- Holds the shoulder joint of an underwater vehicle's arm to the side of its keel.
- Datum: the shoulder's axis, which is level, runs across the keel and lies at the keel's mid height.
- Keel: aluminium bar, side face 16 high, with M8 threads 17 deep at 85 and 130 forward of the axis.
- Joint: round housing, 76 across at its rear face. Four M4 threads on a 67 circle at 90° steps from 45°, counted from forward, anticlockwise as seen from outboard. Two 4 mm dowels on the same circle, at 22.5° and 157.5°, stand out 6.
- Any joint must fit any vehicle without hand fitting.
- Load: 80 N m peak about the axis, 140 N down at the axis, and about 30 N m of tilt about the keel's length when the arm reaches sideways.
- Sea water.
- Needed: 24 a year.

A flat plate between keel and joint is enough, since both faces are parallel. I cut it by laser from 15.88 mm 6061, drill it in a jig and mill one slot.

Its outline is a 76 disc under the joint, tapering to a tail 28 high that ends 12 past the last keel screw. Two 9 mm holes take M8 screws. They bear 80 N m plus 140 N × 0.108 m = 95 N m; at 45 apart that is 2.1 kN each, or 57 MPa on the thread's section. The tilt pulls on them over half the keel's height: 30 / 0.008 = 3.8 kN, or 1.9 kN each.

The dowels carry the torque to the plate. They stand 61.9 apart: 80 / 0.0619 = 1.3 kN each, which presses at 54 MPa on 4 × 6 mm. The one at 22.5° has a hole reamed to 4.03, the one at 157.5° a slot along the keel, 4.03 high and 4.5 long; both are held to a position of 0.05. With two round holes the distance between them would at worst be 0.05 out, and the play takes up only 0.03. Not every joint would slide on: it would miss by 0.02, and by more with the scatter of the joint's own dowels. The slot gives its dowel 0.25 each way along the keel. The dowels press square to it, so it still carries the torque. It is 7 deep, for dowels that stand out 6.

The four M4 screws come from the back, with their heads sunk.

CAD program (FreeCAD, mm):

```python
"""Shoulder mount, laid flat: z is the shoulder's axis, from keel to joint, and x points forward. The origin is at the plate's mid thickness."""

import math
import FreeCAD as App
import Part
from FreeCAD import Vector

JOINT_D = 76
JOINT_PCD = 67
MOUNT_T = 15.88
MOUNT_SCREWS_X = (-85, -130)
CLEARANCE = {3: 3.4, 4: 4.5, 5: 5.5, 6: 6.6, 8: 9, 10: 11}


def sin(degrees):
    return math.sin(math.radians(degrees))


def cos(degrees):
    return math.cos(math.radians(degrees))


def circle_of(d, count=4, start=45, z=0):
    """Points of a bolt circle."""
    return [Vector(d / 2 * cos(a), d / 2 * sin(a), z) for a in (start + 360 * k / count for k in range(count))]


def plain(at, d, through):
    """Hole up through the plate, from its -z face."""
    return Part.makeCylinder(d / 2, through + 2, at - Vector(0, 0, 1))


def sunk(at, m, through, below=0.2):
    """Clearance hole whose ISO 10642 head lies a little below the face."""
    r = CLEARANCE[m] / 2
    sink = round(2.24 * m + 2 * below, 2)
    head = Part.makeCone(sink / 2 + 1, r, sink / 2 + 1 - r, at - Vector(0, 0, 1))
    return plain(at, CLEARANCE[m], through).fuse(head)


def radial(angle):
    return Vector(cos(angle), sin(angle), 0)


def mirrored(top):
    """Corners of a side view that is the same above and below the axis."""
    return [(x, -z) for x, z in top] + top[::-1]


JOINT_R = JOINT_D / 2
REAR_DOWEL_D = 4
DOWEL_PLAY = 0.03  # the dowels are pressed into the joint; their hole and their slot in this plate are so much wider
REAR_DOWELS = [radial(a) * (JOINT_PCD / 2) for a in (22.5, 157.5)]
DOWEL_SLOT_L, DOWEL_SLOT_DEPTH = 4.5, 7  # the second dowel's slot runs along the keel and takes up the scatter of the distance between the dowels

thick = MOUNT_T
bottom = Vector(0, 0, -thick / 2)

MOUNT_REAR_SCREWS = [sunk(p, 4, thick) for p in circle_of(JOINT_PCD, z=-thick / 2)]
MOUNT_KEEL_SCREWS = [plain(Vector(-x, 0, 0) + bottom, CLEARANCE[8], thick) for x in MOUNT_SCREWS_X]
MOUNT_HOLES = MOUNT_REAR_SCREWS + MOUNT_KEEL_SCREWS + [plain(REAR_DOWELS[0] + bottom, REAR_DOWEL_D + DOWEL_PLAY, thick)]  # the second dowel has a slot


def shoulder_mount():
    disc = Part.makeCylinder(JOINT_R, thick, bottom)
    corners = [Vector(x, y, -thick / 2) for x, y in mirrored([(0, JOINT_R - 1), (12 - MOUNT_SCREWS_X[-1], 14)])]
    keel = Part.Face(Part.makePolygon(corners + corners[:1])).extrude(Vector(0, 0, thick))
    return disc.fuse(keel).removeSplitter()


def dowel_slot():
    r = (REAR_DOWEL_D + DOWEL_PLAY) / 2
    a = DOWEL_SLOT_L / 2 - r
    edges = [
        Part.LineSegment(Vector(-a, -r, 0), Vector(a, -r, 0)).toShape(),
        Part.Arc(Vector(a, -r, 0), Vector(a + r, 0, 0), Vector(a, r, 0)).toShape(),
        Part.LineSegment(Vector(a, r, 0), Vector(-a, r, 0)).toShape(),
        Part.Arc(Vector(-a, r, 0), Vector(-a - r, 0, 0), Vector(-a, -r, 0)).toShape(),
    ]
    slot = Part.Face(Part.Wire(edges)).extrude(Vector(0, 0, DOWEL_SLOT_DEPTH + 1))
    return slot.translated(REAR_DOWELS[1] + Vector(0, 0, thick / 2 - DOWEL_SLOT_DEPTH))


piece = shoulder_mount()
for hole in MOUNT_HOLES:
    piece = piece.cut(hole)
piece = piece.cut(dowel_slot())

result = piece.removeSplitter()
Part.show(result)
```
